- Front wall, roof and floor of a robot's electronics cabinet, 410 x 160 x 450 mm outside (wide, deep, high).
- Datum: the wall's outer face, centre line, floor.
- Frame: a rail with M6 slot nuts 25 mm up, and a bar's M8 thread 430 up.
- A separate wrap closes sides and rear; its inner faces are 406 mm apart and 158 mm back.
- Equipment plate: four M5 points, 310 x 260 mm, centred 267 up.
- Air: a 60 mm fan (holes 50 apart) on the floor, 110 right and 45 back; an outlet in the wall, 110 left and 385 up. Hood screws are 72 apart.
- Cables: two M20 and two M12 glands in the floor, three M20 and two M12 in the wall.
- 12 kg filled, three times that over bumps. Rain, IP54.
- Five a year.

Folding wall, roof and floor from one sheet leaves no seam where the roof meets the wall, and rain would run in there. I use 2 mm 5052, laser-cut with all openings and then bent.

The filled cabinet's weight acts about 80 mm behind the wall: 9.4 N m, or 23 N on the upper bolt 405 mm above the lower three, and 70 N over bumps. The sheet takes that easily.

The wrap needs something to lap on, so wall, roof and floor each have side flanges, 406 mm apart outside, and roof and floor end in rear lips. All are 21 mm deep, room for rivets. The side flanges are mitred with 1.5 mm gaps, and they and the lips are bent before roof and floor. The corner reliefs stay open and need sealant.

The part in build123d (millimetres):

```python
"""Cabinet back."""

from functools import cache
from build123d import *

SIDES = (1, -1)
DOWN = (0, 0, -1)
RIGHT = (1, 0, 0)
LEFT = (-1, 0, 0)
FORE = (0, 1, 0)
AFT = (0, -1, 0)
CLEAR = {3: 3.4, 4: 4.5, 5: 5.5, 6: 6.6, 8: 9}  # ISO 273 medium
CLINCH = {3: (4.2, 6.3, 1.5), 4: (5.4, 7.9, 2)}  # self-clinching nuts: hole, body, height
STANDOFF = {3: 4.2, 5: 7.1}  # holes of self-clinching standoffs
GLAND_HOLE = 12.2
ENTRY_HOLE = 20.2
CORNERS = [(1, -1), (-1, -1), (1, 1), (-1, 1)]  # side, end
FAN_HOLES = 50
FAN_AT = (110, -345)
FAN_STUD = (4, 38)  # flush studs in the floor hold each fan, whether its hood is on or off
VENT_SLOT = 44
VENT_AT = (-110, 840)
HOOD_SCREW_X = 36
PROFILE = 40
DECK_Z = 500
DECK_Y = (-300, 290)
RAIL_Z = DECK_Z - PROFILE / 2
CABINET, CABINET_Z, SHEET = (410, 160, 450), 455, 2
CABINET_TOP, CABINET_MID = CABINET_Z + CABINET[2], CABINET_Z + CABINET[2] / 2
WALL_Y, DOOR_Y = DECK_Y[0], DECK_Y[0] - CABINET[1]
LIP, REAR_RIVETS, REAR_RIVET_Z, SIDE_RIVETS, SIDE_RIVET_Y, RIVET_HOLE = 21, (-142, 0, 142), 213, (-143, 0, 143), WALL_Y - 10, 4.1
MITRE_GAP = 1.5
FLOOR_GLANDS, FLOOR_GLAND_Y = (45, -5, -65, -105), -340
WALL_GLANDS, WALL_GLAND_Z, WALL_BOLTS = (-130, -90, -50, 90, 130), 548, (-160, 0, 160)
FLOOR_SPLIT, WALL_SPLIT = 2, 3  # the first so many glands are split ones, for leads that have a plug at both ends
PLATE_Z = 722
PLATE_POSTS = (310, 260)


def strip(corners, thick, radius):
    """The section of a bent sheet, from the corners of its middle line and its inside radius."""
    with BuildSketch() as sketch:
        with BuildLine():
            FilletPolyline(*corners, radius=radius + thick / 2)
        trace(line_width=thick)
    return sketch.sketch


def facing(origin, z_dir, x_dir=None):
    return Plane(origin, x_dir=x_dir, z_dir=z_dir).location


def four(x, y):
    return [(side * x, end * y) for side, end in CORNERS]


CABINET_INLET = facing((*FAN_AT, CABINET_Z), DOWN, LEFT)
CABINET_OUTLET = facing((VENT_AT[0], WALL_Y, VENT_AT[1]), FORE, LEFT)
FAN_STUDS, HOOD_SCREWS = [Pos(*spot) for spot in four(FAN_HOLES / 2, FAN_HOLES / 2)], [Pos(side * HOOD_SCREW_X, 0) for side in SIDES]
STUD_HOLES, NUT_HOLES = (FAN_STUDS, FAN_STUD[0]), (HOOD_SCREWS, CLINCH[4][0])


def vent_openings(*holes):
    """Five slots, and holes given as places and diameter."""
    with BuildSketch() as openings:
        with GridLocations(0, 8, 1, 5):
            SlotOverall(VENT_SLOT, 5)
        for places, d in holes:
            with Locations(*places):
                Circle(d / 2)
    return openings.sketch


def on_door(x, z, out=0):
    return facing((x, DOOR_Y - out, CABINET_MID + z), AFT, RIGHT)


REAR_RIVET_HOLES = [(x, way * REAR_RIVET_Z) for way in SIDES for x in REAR_RIVETS]
SIDE_RIVET_PLACES = [facing((side * CABINET[0] / 2, SIDE_RIVET_Y, CABINET_MID + z), (side, 0, 0)) for side in SIDES for z in SIDE_RIVETS]
FLOOR_ENTRIES = [facing((x, FLOOR_GLAND_Y, CABINET_Z), DOWN, RIGHT) for x in FLOOR_GLANDS]
WALL_ENTRIES = [facing((x, WALL_Y, WALL_GLAND_Z), FORE, RIGHT) for x in WALL_GLANDS]
SPLIT_GLANDS, BOX_GLANDS = FLOOR_ENTRIES[:FLOOR_SPLIT] + WALL_ENTRIES[:WALL_SPLIT], FLOOR_ENTRIES[FLOOR_SPLIT:] + WALL_ENTRIES[WALL_SPLIT:]
PLATE_SCREWS = four(PLATE_POSTS[0] / 2, PLATE_POSTS[1] / 2)


@cache
def make_cabinet_back():
    """Front wall, roof and floor; each has a flange at both sides, mitred at the corners, on which the wrap laps.

    x points right, y forward and z up, from the robot's origin on the ground: the wall's outer face lies at y = -300, the floor's underside at z = 455.
    """
    t = SHEET
    inside, flat = CABINET[0] / 2 - t, CABINET[0] / 2 - 3 * t
    rear, wall, high = DOOR_Y + 1.5 * t, WALL_Y - t / 2, (CABINET[2] - t) / 2
    half = [(wall, high), (rear, high), (rear, CABINET[2] / 2 - LIP)]
    with BuildPart() as back:
        extrude(Plane.YZ * Pos(0, CABINET_MID) * strip([*((y, -z) for y, z in reversed(half)), *half], t, t), flat, both=True)
        x = inside - t / 2
        extrude(Plane.XY.offset(CABINET_MID) * strip([(-x, WALL_Y - LIP), (-x, wall), (x, wall), (x, WALL_Y - LIP)], t, t), CABINET[2] / 2 - 3 * t, both=True)
        for way in SIDES:
            roof, edge = CABINET_MID + way * high, CABINET_MID + way * (CABINET[2] / 2 - LIP)
            extrude(Plane.XZ.offset(3 * t - WALL_Y) * strip([(-x, edge), (-x, roof), (x, roof), (x, edge)], t, t), CABINET[1] - 7 * t, dir=AFT)
            with Locations(Pos(0, WALL_Y - 2 * t, CABINET_MID + way * (CABINET[2] / 2 - 2 * t)) * Rot(way * 45, 0, 0)):
                Box(CABINET[0], 2 * LIP, MITRE_GAP, align=(Align.CENTER, Align.MAX, Align.CENTER), mode=Mode.SUBTRACT)
        with Locations(*SIDE_RIVET_PLACES, *(on_door(*spot) for spot in REAR_RIVET_HOLES)):
            Hole(RIVET_HOLE / 2, 3 * t)
        with BuildSketch(Plane.XZ.offset(-WALL_Y)):
            for spots, d in (([(x, RAIL_Z) for x in WALL_BOLTS], CLEAR[6]), ([(0, CABINET_TOP - PROFILE / 2)], CLEAR[8]), ([(x, PLATE_Z + z) for x, z in PLATE_SCREWS], STANDOFF[5])):
                with Locations(*spots):
                    Circle(d / 2)
        extrude(amount=t, mode=Mode.SUBTRACT)
        for places, d in ((SPLIT_GLANDS, ENTRY_HOLE), (BOX_GLANDS, GLAND_HOLE)):
            with Locations(*places):
                Hole(d / 2, t)
        extrude(Plane(CABINET_INLET) * vent_openings(STUD_HOLES, NUT_HOLES), -t, mode=Mode.SUBTRACT)
        extrude(Plane(CABINET_OUTLET) * vent_openings(NUT_HOLES), -t, mode=Mode.SUBTRACT)
    return back.part


result = make_cabinet_back()
```
